A 7 inch touchscreen sits in the sloping front panel of a mobile robot. Its bezel rests on the outside, and it must be held from behind at both sides.

Datum: the panel's outer face, at the centre of the screen.
- The panel is 2 mm steel with a cut-out 192 mm wide.
- The screen's body is 190 mm wide. Its flat back lies 30 mm behind the datum and has M4 threads, 10 mm deep, at 82 mm to each side and 35 mm above and below centre.
- The screen weighs 0.6 kg.
- The part is fitted from inside, through a window 216 mm wide in the wall behind.
- Loads are finger pressure and the shaking of a robot on concrete.
- It must come off with a hex key.
- Indoor use, 200 clamps a year.

The clamp has to reach from the screen's back to the panel's inner face, past the edge of the cut-out. An angle bent from 2 mm sheet does it with one fold: a foot screwed to the screen, and a leg that bears on the panel.

The back lies at 30 mm and the panel's inner face at 2 mm, so the gap is 28 mm. The leg reaches 29 mm beyond the foot. It stands 101 to 103 mm from the centre. That puts its tip 5 mm outside the cut-out's edge, on sound metal, and its outer face 5 mm inside the window, so it passes through.

The 1 mm to spare is for the screws to draw up: the leg meets the panel while the foot still stands off the screen, so the screws pull the bezel tight. A leg of 28 mm would meet the panel just as the foot meets the screen, and one bent 0.3 mm short of that would let the screen rattle.

One clamp serves both screws of a side. It is 90 mm long, with 4.5 mm holes 70 mm apart, so it can't twist as a single-screw clip would. The same piece, turned round, fits the other side.

It is laser cut from DC01, bent on the brake and zinc plated.

CAD program (CadQuery, mm):

```python
"""Screen clamp."""

import cadquery as cq

SKIN = 2
SKIN_BEND_R = 2
SCREEN_CUTOUT, SCREEN_DEEP = (192, 138), 30  # standard cut-out of a 7 inch panel
SCREEN_CLAMP_Y, SCREEN_CLAMP_PITCH = 82, 70
SCREEN_CLAMP_DRAW = 1  # the leg is so much longer than its gap, for the screws to draw up
CLEAR = {3: 3.4, 4: 4.5, 5: 5.5, 6: 6.6, 8: 9, 10: 11, 12: 13.5}


def make_screen_clamp():
    """Screwed to the back of the screen, its leg bears on the panel.

    The origin lies on the foot's face toward the screen, midway between the two screws; +x points away from the screen's centre, +z toward the panel.
    """
    reach = SCREEN_CUTOUT[0] / 2 + 7 - SCREEN_CLAMP_Y
    top = SCREEN_DEEP - SKIN + SCREEN_CLAMP_DRAW
    outer_r = SKIN_BEND_R + SKIN
    return (
        cq.Workplane("XZ")
        .moveTo(-9, -SKIN)
        .lineTo(reach - outer_r, -SKIN)
        .tangentArcPoint((reach, outer_r - SKIN), relative=False)
        .lineTo(reach, top)
        .lineTo(reach - SKIN, top)
        .lineTo(reach - SKIN, SKIN_BEND_R)
        .tangentArcPoint((reach - SKIN - SKIN_BEND_R, 0), relative=False)
        .lineTo(-9, 0)
        .close()
        .extrude(SCREEN_CLAMP_PITCH / 2 + 10, both=True)
        .copyWorkplane(cq.Workplane("XY"))
        .pushPoints([(0, s * SCREEN_CLAMP_PITCH / 2) for s in (1, -1)])
        .hole(CLEAR[4], SKIN)
    )


result = make_screen_clamp()
```
